When setting up our grinder, the operator moves the saddle with a handwheel, 5 mm a turn. Design the graduated dial behind that wheel. He must be able to read 0.02 mm, find the tenths at a glance, and set zero at any position.

The dial sits on the handwheel's shaft, which is plain there and 17 in diameter. Behind it is a fixed collar, 76 in diameter, with an index line on its rim that runs up to its front face. The hub of the handwheel begins 32 in front of that face. Nothing limits the dial's diameter.

A motor also turns the shaft, at up to 990/5 = 198 rpm, and the dial goes round with it. It carries no load, but lives with coolant, grit and oily hands. Yearly number: 200.

A turn of 5 mm read to 0.02 mm takes 250 marks. On a drum of 76 they stand π x 76/250 = 0.96 apart, and the rim is level with the collar that carries the index line.

The drum is turned from free-cutting steel, reamed to 17 and chromed against coolant. It is 31 long, so 1 of the 32 is left as a gap and it does not rub on the collar. The marks start at the edge beside the collar.

Every fifth mark is 6 long and stands for 0.1 mm; the others are 3 long. All are cut with the same ball cutter of 1, one stroke each. Its depth sets the width: 0.15 deep gives a line 0.71 wide, 0.08 deep gives 0.54. At least 0.3 of plain rim stays between neighbours.

One M6 set screw passes through the drum to the shaft. Slackened, it lets the dial turn to zero anywhere, which a key would prevent.

Without figures the 50 long marks are all alike: none is zero, and he cannot tell one tenth from another. So every fifth long mark has its figure, 0, 0.5, 1 and so on to 4.5, engraved 3 high on the rim between the mark and the handwheel. Any tenth is then at most two long marks from a figure. The figures stand upright for the operator, and rise as he turns the wheel clockwise. A flat cutter of 0.5 engraves them, 0.1 deep, in straight strokes along and across the rim.

The model, in FreeCAD:

```python
"""Cross dial. Its front end, at the handwheel's hub, is z = 0, and z points to the operator; the collar's front face lies at z = -32."""

import FreeCAD as App
import Part
from FreeCAD import Vector

X, Z = Vector(1, 0, 0), Vector(0, 0, 1)

HANDWHEEL_BORE, DIAL_D, DIAL_L, DIAL_TICKS = 17, 76, 31, 50
ENGRAVER_D, LONG_TICK, SHORT_TICK = 1, (6, 0.15), (3, 0.08)  # length and depth: a long tick for each 0.1, a short one for each 0.02
DIAL_MARKS = [LONG_TICK, *[SHORT_TICK] * 4] * DIAL_TICKS
FIGURE_CUTTER_D, FIGURE_DEPTH, FIGURE_FOOT = 0.5, 0.1, -21
FIGURE_STROKES = {"0": "17 79 93 31", "1": "28", "2": "79 96 64 41 13", "3": "79 93 31 46", "4": "74 46 93", "5": "97 74 46 63 31", ".": "22"}  # from key to key of a number pad with 7 8 9 on top
KEY_PITCH, SIGN_TURN = (0.6, 1.25), 2.7  # between keys, across and up; degrees from one sign of a figure to the next
SCREW_D, SCREW_LENGTH, SCREW_SEAT = 6, 25, Vector(-33.5, 0, -8)

r, bore = DIAL_D / 2, HANDWHEEL_BORE / 2
base = Vector(0, 0, -DIAL_L)

dial = Part.makeCylinder(r, DIAL_L, base)
dial = dial.makeChamfer(2, [e for e in dial.Edges if e.CenterOfMass.z > -0.1])
dial = dial.cut(Part.makeCylinder(bore, DIAL_L, base))

marks = []
for k, (long, deep) in enumerate(DIAL_MARKS):
    mark = Part.makeCylinder(ENGRAVER_D / 2, long, Vector(r + ENGRAVER_D / 2 - deep, 0, -DIAL_L))
    marks.append(mark.rotated(Vector(0, 0, 0), Z, 360 * k / len(DIAL_MARKS)))
# Every fifth long mark has its figure, upright for the operator; they rise as he turns the wheel clockwise.
for k in range(0, len(DIAL_MARKS), 25):
    figure = f"{5 * k / len(DIAL_MARKS):g}"
    for n, sign in enumerate(figure):
        turn = 360 * k / len(DIAL_MARKS) - SIGN_TURN * (n - (len(figure) - 1) / 2)
        for stroke in FIGURE_STROKES[sign].split():
            left, right = sorted(KEY_PITCH[0] * ((int(key) - 1) % 3 - 1) for key in stroke)
            low, high = sorted(KEY_PITCH[1] * ((int(key) - 1) // 3) for key in stroke)
            corner = Vector(r - FIGURE_DEPTH, -right - FIGURE_CUTTER_D / 2, FIGURE_FOOT - high - FIGURE_CUTTER_D)
            groove = Part.makeBox(1, right - left + FIGURE_CUTTER_D, high - low + FIGURE_CUTTER_D, corner)
            marks.append(groove.rotated(Vector(0, 0, 0), Z, turn))
dial = dial.cut(marks)

# Tapped hole at the major diameter; a set screw's hole runs out to the surface.
mouth = SCREW_SEAT - X * SCREW_D
dial = dial.cut(Part.makeCylinder(SCREW_D / 2, SCREW_LENGTH + SCREW_D / 2 + SCREW_D, mouth, X))

result = dial
Part.show(result)
```
